The mains compartment of a household charging dock is open underneath, and needs a closure that holds the appliance inlet up in its seat and can be removed only with a tool. Set the datum on the floor below the inlet's axis at its outer face, y inward: the inlet is 17 mm wide, 17.4 at its foot, and 15 mm long with its underside at z 2, its live tags reach y 21, and the dock's inner ceiling is at z 11. Screw bosses for 2.2 mm screws end at z 6, at x −15 and 15, y 14. Nothing may touch the floor, the room is dry but dusty, and 1,000,000 are needed a year.

Live tags lie behind this part, so it is moulded in flame-rated ABS and shaped as a tray, not a flat lid. Its walls rise to the ceiling at z 11 and shut the tags off from the rest of the dock's underside. The tray ends at y 24 inside, 3 mm beyond the tags.

The floor is 1.8 mm thick, from z 0.2 to 2. Its top carries the inlet, and its underside stays clear of the ground. Inside, the tray is 17.8 mm wide, so the inlet, 17.4 mm wide at its foot, drops in with 0.2 mm a side. The outer end is open for the inlet's face, with a flat tongue below it that closes the gap at the dock's edge.

An ear at each side meets its boss at z 6. The screw heads sit in 4.4 mm recesses, above the floor line. Everything draws vertically, so a plain two-plate mould makes it.

The model, in OpenSCAD:

```openscad
// Inlet cover. A tray that carries the inlet and shuts the mains room from below.
//
// The origin is on the floor under the middle of the dock's tower; the brief's datum lies at x 1, y -59 from it.

$fn = 96;

WALL = 1.8;
SKIN = 2;
RIB_DRAFT = 0.6;
PLAY = 0.2;
SMALL_CLEAR = 2.6;
EAR_R = 3.2;
DOCK_L = 126;
DOCK_BASE_Z = 13;
INLET_X = 1;
INLET_Y = [4 - DOCK_L / 2, 19 - DOCK_L / 2];
INLET_W = 17;
TERMINAL_ROOM = 9;
INLET_SCREWS = [[-14, -45], [16, -45]];
INLET_BOSS_Z = 6;
FAR = 400;
eps = 0.01;

// x0, x1, y0, y1
room = [INLET_X - INLET_W / 2 - 0.4, INLET_X + INLET_W / 2 + 0.4,
        INLET_Y[0] + 1.5, INLET_Y[1] + TERMINAL_ROOM];

// A block that has this outline at z0 and leans inward toward z1.
module block(x0, x1, y0, y1, z0, z1, lean = 0) {
    t = (z1 - z0) * tan(lean);
    polyhedron(
        points = [
            [x0, y0, z0], [x1, y0, z0], [x1, y1, z0], [x0, y1, z0],
            [x0 + t, y0 + t, z1], [x1 - t, y0 + t, z1],
            [x1 - t, y1 - t, z1], [x0 + t, y1 - t, z1]
        ],
        faces = [
            [0, 1, 2, 3], [7, 6, 5, 4],
            [4, 5, 1, 0], [5, 6, 2, 1], [6, 7, 3, 2], [7, 4, 0, 3]
        ]
    );
}

// A screw ear that runs from the screw at p to the wall of the room at x.
module ear(p, x) {
    h = INLET_BOSS_Z - PLAY;
    hull()
        for (at = [p, [x, p[1]]])
            translate([at[0], at[1], PLAY])
                cylinder(h = h, r1 = EAR_R, r2 = EAR_R - h * tan(RIB_DRAFT));
}

// A clearance hole with a drafted recess for the screw head below it.
module screw_hole(p) {
    h = INLET_BOSS_Z - WALL - PLAY + eps;
    translate([p[0], p[1], PLAY - eps]) {
        cylinder(h = h, r1 = 4.4 / 2 + h * tan(RIB_DRAFT), r2 = 4.4 / 2);
        cylinder(h = INLET_BOSS_Z - PLAY + 2 * eps, d = SMALL_CLEAR);
    }
}

module cover() {
    grow = WALL - PLAY;
    difference() {
        union() {
            block(room[0] - grow, room[1] + grow, room[2], room[3] + grow,
                  PLAY, DOCK_BASE_Z - SKIN, RIB_DRAFT);
            block(room[0] + 0.6, room[1] - 0.6, INLET_Y[0] - 2.5, room[2] + 1, PLAY, SKIN);
            for (i = [0, 1])
                ear(INLET_SCREWS[i], room[i]);
        }
        block(room[0], room[1], -FAR, room[3], SKIN, DOCK_BASE_Z, -RIB_DRAFT);
        for (p = INLET_SCREWS)
            screw_hole(p);
    }
}

cover();
```
